Keep leaks out of a ball bearing. That is the whole job of this little part, on an upright spindle at 2850 rpm under a shaft seal that will one day weep grease and putty water.

Datum is a shoulder on the spindle, 36 mm in diameter; the part rests on it. The spindle above it is 30.01 mm for a height of 4. Below, a fixed collar of 42 mm outside diameter surrounds the way to the bearing, its top 1 mm under the datum. Round that collar lies a gutter, its floor 4 mm under the datum, inside a bore of 79 mm. A drain hole leads out of the bore. The seal and the roof of the room begin 5 mm above the datum. 200 are needed a year.

Whatever drips from the seal must land outside the 42 mm collar. A disc that turns with the spindle does that without touching anything.

It is 54 mm in diameter, so its rim stands 6 mm beyond the collar all round. At 2850 rpm the rim moves at 8 m/s and throws drops against the bore, from where they run into the gutter. The top is level out to 42 mm diameter and slopes from there down to a rim 1.5 mm thick. When the spindle stands still, a drop may stay on the level part until the next start throws it off; what spills over runs outward, since the tight bore lets nothing through.

Height is 4 mm, the length of its seat. That leaves 1 mm to the collar below and 1 mm to the roof above.

The bore is 29.96 mm, 0.05 tight, so it presses on and needs no screw. It is turned from 304 bar and parted off; putty water would rust plain steel.

The part in OpenSCAD (millimetres):

```openscad
// Mill slinger, upright; the spindle's shoulder, the datum, lies at z = 44.

$fn = 180;

THRUST_BORE = 30;
COLLAR_D = 42;
SLINGER_D = 54;
SLINGER_Z = [44, 48];

SPINDLE_SEAT = THRUST_BORE + 0.01;

low = SLINGER_Z[0];
top = SLINGER_Z[1];
bore = SPINDLE_SEAT - 0.05;

module slinger() {
    rotate_extrude()
        polygon([
            [bore / 2, low],
            [SLINGER_D / 2, low],
            [SLINGER_D / 2, low + 1.5],
            [COLLAR_D / 2, top],
            [bore / 2, top]
        ]);
}

slinger();
```
